This rail closes the foot of a dresser's left-hand cupboard and carries the front of its floor. It joins two posts 425 mm apart, flush with their front faces, and its top is 203 mm above the room's floor. The cupboard floor is 18 mm thick, flush with that top, and its front edge lies 33 mm behind the posts' front. Up to 200 N may stand at that edge. A 22 mm door shuts flush in front of the floor, 2 mm above the rail. Its ball catch needs a strike with a 6 mm peg, 7 mm long, centred 17 mm from the right-hand post and 11 mm behind the front. A sweeper 120 mm high passes below. Yearly need: 40.

I make it in oak, 45 mm deep and 60 mm high at the posts. A rebate 12 mm wide and 18 mm high along the back takes the floor's edge and leaves a 33 mm band in front for the door to shut over.

Tenons 15 mm thick, 22 mm long and the full 60 mm high hold it square to the posts. Between them the underside is routed away by 27 mm, with 21 mm corner radii. That keeps the tall shoulder where the joint needs it and leaves 33 mm in the middle. There, 200 N spread along the rail gives 10,600 N·mm, under 2 MPa. The lowest point is 143 mm above the room's floor.

The strike's hole, 6 mm wide and 7.5 mm deep, is drilled from the top, so this rail is handed.

CAD program (CadQuery, mm):

```python
"""Front bottom rail left.

The origin is midway along the rail and midway through its depth, 181 mm above the room's floor. The front looks to -y.
"""

import cadquery as cq

FRAME = 22
PLAY = 0.5
TENON = 22
POST = 60
INNER_X = 365
OUTER_X = 850
CUPBOARD = OUTER_X - INNER_X - POST
RAIL_D = 45
RAIL_TENON = 15  # thickness
FLOOR_Z, RAIL_UNDER = 203, 170
BRACKET, BRACKET_R = 27, 21
FLOOR_T = 18
FLOOR_LAP = 12
LOW_Z = RAIL_UNDER + FRAME / 2
GAP = 2  # all round
DOOR_W = CUPBOARD - 2 * GAP
CATCH_X = 15
STRIKE_PEG = (6, 7)


def bottom_rail(long):
    bottom, top = RAIL_UNDER - BRACKET - LOW_Z, FLOOR_Z - LOW_Z
    height = top - bottom
    base = cq.Workplane("XY", origin=(0, 0, bottom))
    rail = base.box(long, RAIL_D, height, centered=(True, True, False))
    tenons = base.box(long + 2 * TENON, RAIL_TENON, height, centered=(True, True, False))
    opening = (
        base.box(long - 2 * (BRACKET - BRACKET_R), RAIL_D, 2 * BRACKET)
        .edges("|Y")
        .fillet(BRACKET_R)
    )
    floor_rebate = cq.Workplane("XY", origin=(0, RAIL_D / 2 - FLOOR_LAP, top - FLOOR_T)).box(
        long, FLOOR_LAP, FLOOR_T, centered=(True, False, False)
    )
    return rail.union(tenons).cut(opening).cut(floor_rebate)


side = -1

strike_hole = (
    cq.Workplane("XY", origin=(side * (CATCH_X - DOOR_W / 2), (FRAME - RAIL_D) / 2, FLOOR_Z - LOW_Z))
    .circle(STRIKE_PEG[0] / 2)
    .extrude(-(STRIKE_PEG[1] + PLAY))
)

result = bottom_rail(CUPBOARD).cut(strike_hole)
```
